In the shoulder of a robot arm, a bevel wheel is screwed to the inside of a 12 mm thick aluminium cheek, and the cheek turns on a ball bearing. We need the piece that centres the wheel on the bearing's axis and backs up the bearing's outer ring. Measured from the cheek's outer face, a plain bore of 29.99 mm runs right through; the bearing (17 x 30 x 7) is pressed in flush and fills the first 7 mm, and the wheel's back lies on the inner face at 12 mm. The wheel has a 25 H7 bore, and six M5 screws clamp it. The bearing's inner ring, 21.2 mm across, stands still while everything else swings ±95°. At peak torque the teeth push the wheel sideways with 2.1 kN and toward the bearing with 0.7 kN. Two are needed, once.

Wheel and bearing must share one axis, and the cheek offers one straight bore for both. A stepped ring does the job. Its large step, 29.96 mm across and 5 mm long, fills the bore between the bearing and the wheel's back. Its small step, 24.96 mm across, enters the wheel by 2.5 mm. Both are turned in one chucking, so they run true to each other.

The ring needs no fixing: bearing and wheel shut it in. The thrust of 0.7 kN passes from the wheel's back through the large step into the bearing's outer ring.

The 22 mm bore clears the standing inner ring by 0.4 mm all round and leaves a 1.5 mm wall in the small step. If the wheel's screws ever slipped, 2.1 kN over 25 x 2.2 mm would press with 38 MPa, which 42CrMo4 takes easily. Lead-ins of 0.3 mm help both ends in.

The model, in FreeCAD:

```python
"""Shoulder wheel ring."""

import math

import FreeCAD as App
import Part
from FreeCAD import Vector

SLIP = 0.04  # play of a spigot in its seat
LEAD = 0.3  # lead-in chamfers
B6903 = dict(name="Bearing 6903", bore=17, od=30, width=7)
SHOULDER_BEVEL = dict(name="Shoulder bevel", back=(44, 30.5), bore=(20, 25))
WHEEL_SPIGOT = 2.5  # of the ring that centres a hinge's wheel
SHOULDER_FORK = dict(name="Shoulder fork", gears=SHOULDER_BEVEL, bearing=B6903)
UPPER_ARM = dict(name="Upper arm", wide=(98, 94), seat=-37, fork=SHOULDER_FORK)


def turned(profile):
    points = [Vector(r, 0, z) for r, z in profile]
    face = Part.Face(Part.makePolygon(points + points[:1]))
    return face.revolve(Vector(0, 0, 0), Vector(0, 0, 1), 360)


def stepped(steps, z, bore=0):
    """The profile of a shaft of (diameter, length) steps from z up, with a lead-in at each end."""
    side = []
    for d, length in steps:
        side += [(d / 2, z), (d / 2, z + length)]
        z += length
    (r0, z0), (r1, z1) = side[0], side[-1]
    return [(bore / 2, z0), (r0 - LEAD, z0), (r0, z0 + LEAD), *side[1:-1], (r1, z1 - LEAD), (r1 - LEAD, z1), (bore / 2, z1)]


def inner_ring_od(bearing):
    return bearing["bore"] + 0.32 * (bearing["od"] - bearing["bore"])


def cheek(link):
    return link["wide"][0] / 2 + link["seat"]


def wheel_ring_profile(link):
    """In the wheel's coordinates: z = 0 is the apex of its pitch cone, and the cheek's outer face lies at z = -42.5, with the ring inward of it, toward +z."""
    gears, bearing = link["fork"]["gears"], link["fork"]["bearing"]
    long = cheek(link) - bearing["width"]
    return stepped([(bearing["od"] - SLIP, long), (gears["bore"][1] - SLIP, WHEEL_SPIGOT)], -gears["back"][1] - long, math.ceil(inner_ring_od(bearing) + 0.5))


def wheel_ring(link):
    """Centres the wheel in its cheek, and is the shoulder of that cheek's bearing"""
    return turned(wheel_ring_profile(link))


result = wheel_ring(UPPER_ARM)
Part.show(result)
```
